We need the piece that fixes a long gripper to a robot's tool flange. The flange's face is the datum.

The flange follows ISO 9409-1-80-6-M8: 100 mm across, a 50 H7 recess 6 mm deep, six M8 threads on an 80 mm circle from 30°, and an 8 H7 hole on that circle at 0°. The gripper's stem is a 55 mm tube with a 6 mm wall. It ends 13 mm from the face and has four M4 threads 28 mm from it, at 45° and so on. A hole for a 3 mm pin is in its end, 24.5 mm from the axis at 180°.

A camera rides on the stem, so the stem must go back at the same angle after service. A valve box begins 42 mm from the face. Held level, a 13 kg part bends the stem's end with 58 N m. Yearly need: 100.

A camera's calibration depends on this piece, so it locates first and fastens second. A 49.96 mm pilot, 5 mm long, centres it in the flange's recess. A diamond pin in the 8 mm hole sets the angle without fighting the pilot over the distance between them. A 3 mm pin does the same for the stem.

The stem stands 27 mm deep in a socket with a 5 mm wall. Bending is carried there as a pair of side forces of about 58 / 0.018 = 3.2 kN, so the four M4 screws mainly keep the stem from pulling out. The socket ends at 40 mm, 2 mm short of the valve box.

I turn it from 6061-T6 and anodise it black. The flange part is 13 mm thick, and the M8 heads sink 8.5 mm into it. Their counterbores come within 33 mm of the axis, which is why the socket is 65 mm across and no more.

The part in OpenSCAD (millimetres):

```openscad
// Adapter.

$fn = 96;
eps = 0.01;

TOOL_PCD = 80;
TOOL_RECESS = 50;
DOWEL_PRESS = 0.02;

FLANGE_R = 50;
ADAPTER_T = 13;
ADAPTER_BOSS_R = 32.5;
ADAPTER_L = 40;
BORE_R = 15;
PILOT_L = 5;
STEM_R = 27.5;
STEM_WALL = 6;
STEM_SCREW_Z = 28;

M4_CLEARANCE = 4.5;
M8_CLEARANCE = 9;
M8_HEAD = 13;

pilot = TOOL_RECESS / 2 - 0.02;
edge = 0.5;  // lead-in chamfer on each square outside corner


module bolt_circle(r, count, z, start = 0)
    for (k = [0 : count - 1])
        rotate([0, 0, start + 360 * k / count]) translate([r, 0, z]) children();

module radial(r, count, z, start = 0)
    bolt_circle(r, count, z, start) rotate([0, 90, 0]) children();

// A hole from z = 0 down, ending in the drill's point; mouth: a wider first part (thread, counterbore).
module drilled(d, depth, mouth = 0, mouth_depth = 0) {
    rotate_extrude()
        polygon(concat(
            [[0, eps]],
            mouth > 0
                ? [[mouth / 2, eps], [mouth / 2, -mouth_depth], [d / 2, -mouth_depth]]
                : [[d / 2, eps]],
            [[d / 2, -depth], [0, -depth - 0.182 * d]]
        ));
}

module tool_bolts(z)
    bolt_circle(TOOL_PCD / 2, 6, z, 30)
        drilled(M8_CLEARANCE, ADAPTER_T + eps, M8_HEAD + 1, 8.5);

module spot_faces(r, z)
    radial(r, 4, z, 45)
        translate([0, 0, 2]) drilled(M4_CLEARANCE, 11, 8, 2);

// The dowels from flange to adapter, stem, box and camera keep the camera's calibration
module stem_pin()
    translate([STEM_WALL / 2 - STEM_R, 0, ADAPTER_T])
        drilled(3 - DOWEL_PRESS, 6);

module body()
    rotate_extrude($fn = 192)
        polygon([
            [BORE_R, edge - PILOT_L], [BORE_R + edge, -PILOT_L],
            [pilot - edge, -PILOT_L], [pilot, edge - PILOT_L],
            [pilot, 0],
            [FLANGE_R - edge, 0], [FLANGE_R, edge],
            [FLANGE_R, ADAPTER_T - edge], [FLANGE_R - edge, ADAPTER_T],
            [ADAPTER_BOSS_R, ADAPTER_T],
            [ADAPTER_BOSS_R, ADAPTER_L - edge], [ADAPTER_BOSS_R - edge, ADAPTER_L],
            [STEM_R + edge, ADAPTER_L], [STEM_R, ADAPTER_L - edge],
            [STEM_R, ADAPTER_T],
            [BORE_R + edge, ADAPTER_T], [BORE_R, ADAPTER_T - edge]
        ]);

difference() {
    body();
    tool_bolts(ADAPTER_T);
    translate([TOOL_PCD / 2, 0, 0]) rotate([180, 0, 0]) drilled(8 - DOWEL_PRESS, 8.5);
    spot_faces(ADAPTER_BOSS_R - 0.5, STEM_SCREW_Z);
    stem_pin();
}
```
